- The small gear in a toy's winding drive. It turns an axle at right angles to its own shaft, at half the shaft's speed.
- Datum: the crossing point of shaft and axle; distances run along the shaft.
- Mating gear: acetal, straight bevel, 28 teeth, module 1, 20° pressure angle, 28.8 mm across.
- The steel shaft is 3 mm, knurled from 11.65 to 16.15 mm. It has a shoulder at 11.15 mm, from which a 2.4 mm pilot runs on toward the datum.
- The pilot's bearing is 5.8 mm across and ends at 9.4 mm. The housing's wall is at 22.6 mm, and takes the thrust.
- It carries 0.05 N m in either direction, without grease.
- 20,000 are needed a year.

Nylon against the acetal wheel avoids two like plastics rubbing dry. The ratio of two gives 14 teeth.

They run from 10.0 to 14.7 mm, which clears the bearing by 0.6 mm. The tooth force is 0.05 N m / 6.1 mm = 8 N. Over 4.9 mm of shared face that bends the roots with 8 / (4.9 × 0.87 × 0.3) = 6 MPa, which is low for nylon. A 1 mm disc closes the teeth at their large end and backs them up.

The teeth push the pinion outward, so its 6.4 mm hub runs on to 22.55 mm and bears on the wall. The bore is 0.04 mm tight over 7 mm and stops on the shaft's shoulder. A 2.6 mm hole lets the pilot through.

It is injection moulded. The cavity forms the teeth and the core forms the hub and bore. A ring cored 2.8 mm deep round the hub leaves about 1 mm behind the teeth, and the hub's wall is 1.7 mm. The section is not even: 2.9 mm stays solid at the teeth's small end, where sinks or voids are likeliest.

The part in build123d (millimetres):

```python
"""Pinion."""

from functools import cache
from math import acos, asin, atan, cos, degrees, hypot, pi, radians, sin, tan
from build123d import *

DRAFT = 0.6
SLOPE = tan(radians(DRAFT))
PLAY = 0.2  # running fits
PAD = 24  # from the datum to the housing's outer face
CAPSULE_WALL = 1.4
SHAFT_D = 3
SHAFT_TIGHT = 0.04  # on the knurls
SHAFT_BODY = 17.4  # from its end to its shoulder
SHAFT_PILOT = (2.4, 4.8)
SEAT_LENGTH = 7  # of a press fit on a shaft
THRUST_PLAY = 0.05
COUPLER_PLAY = 0.45  # between the housing and the coupler on the shaft's outer end: room for the scatter of the pressed shaft, and for the nylon to swell
MODULE = 1
PINION_TEETH = 14
WHEEL_TEETH = 28
PRESSURE_ANGLE = 20
BACKLASH = 0.16
GEAR_HUB = 6.4
CAGE_NOSE = (6, 9.4)
WHEEL_R = MODULE * WHEEL_TEETH / 2 + 0.4
THRUST = PAD - CAPSULE_WALL - THRUST_PLAY
PINION_TOE = CAGE_NOSE[1] + 3 * PLAY
PINION_BACK = WHEEL_R + 0.3
SHROUD = (17.2, 1)  # the disc behind the pinion's teeth
COUPLER_BORE = 4.1  # deep
COUPLER_X = PAD + COUPLER_PLAY
SHAFT_END = COUPLER_X + COUPLER_BORE
PINION_STOP = SHAFT_END - SHAFT_BODY


def polar(r, angle):
    return r * cos(radians(angle)), r * sin(radians(angle))


def turned(points):
    """The half section, as radii and heights, of a round feature about Z."""
    with BuildSketch(Plane.XZ) as section:
        Polygon(*points, align=None)
    return section.sketch


def cored(d, z0, z1):
    """The section of a drafted hole, d across at z0 and opening toward z1."""
    return turned([(0, z0), (d / 2, z0), (d / 2 + SLOPE * abs(z1 - z0), z1), (0, z1)])


def shaft_seat(z0, z1, d=SHAFT_D):
    """The section of a hole that is tight on a knurl at z1, and opens toward z0."""
    r, sense = (d - SHAFT_TIGHT) / 2, 1 if z1 > z0 else -1
    grip = min(SEAT_LENGTH, abs(z1 - z0) - 0.4)
    return turned([(0, z0), (r + 0.3, z0), (r, z1 - grip * sense), (r, z1), (0, z1)])


def bevel_teeth(teeth, mate, z0, z1, turn):
    """Straight bevel teeth with spherical involute flanks, between two planes; the apex is the origin."""
    pitch = atan(teeth / mate)
    cone_length = MODULE * hypot(teeth, mate) / 2
    base = asin(sin(pitch) * cos(radians(PRESSURE_ANGLE)))
    tip, root = pitch + atan(MODULE / cone_length), pitch - atan(1.2 * MODULE / cone_length)
    roll = lambda g: acos(cos(g) / cos(base)) / sin(base) - acos(tan(base) / tan(g)) if g > base else 0
    half = lambda g: (pi / 2 - BACKLASH / 2 / MODULE) / teeth + roll(pitch) - roll(g)
    start = max(root, base)
    flank = [(g, half(g)) for g in (start, (start + tip) / 2, tip)]
    heel = [(root, half(start) + 0.01)] if root < base else []
    with BuildPart() as cone:
        for z in (z0, z1):
            with BuildSketch(Plane.XY.offset(z)):
                with BuildLine():
                    for k in range(teeth):
                        at = lambda g, a, n=k: polar(z * tan(g), turn + 360 / teeth * n + degrees(a))
                        g, a = (heel + flank)[0]
                        ThreePointArc(*[at(g, -a) for g, a in flank])
                        Line(at(tip, -half(tip)), at(tip, half(tip)))
                        ThreePointArc(*[at(g, a) for g, a in flank[::-1]])
                        down = [at(*flank[0])] if heel else []
                        up = [at(start, -half(start), k + 1)] if heel else []
                        Polyline(*down, at(g, a), at(g, -a, k + 1), *up)
                make_face()
        loft(ruled=True)
    return cone.part


@cache
def make_pinion():
    """The apex is the origin; a tooth looks along +x, and the hub bears on the housing's wall."""
    toe, end = PINION_TOE, THRUST
    with BuildPart() as pinion:
        add(bevel_teeth(PINION_TEETH, WHEEL_TEETH, toe, PINION_BACK, 0))
        r, back, hub = SHROUD[0] / 2, PINION_BACK + SHROUD[1], GEAR_HUB / 2
        revolve(turned([(0, PINION_BACK), (r, PINION_BACK), (r, back), (hub, back), (hub - 0.1, end), (0, end)]))
        revolve(turned([(hub, back), (hub + 0.05, back - 2.8), (hub + 1, back - 2.8), (hub + 2, back)]), mode=Mode.SUBTRACT)
        revolve(shaft_seat(end, PINION_STOP), mode=Mode.SUBTRACT)
        revolve(cored(SHAFT_PILOT[0] + PLAY, toe, PINION_STOP), mode=Mode.SUBTRACT)
    return pinion.part


result = make_pinion()
```
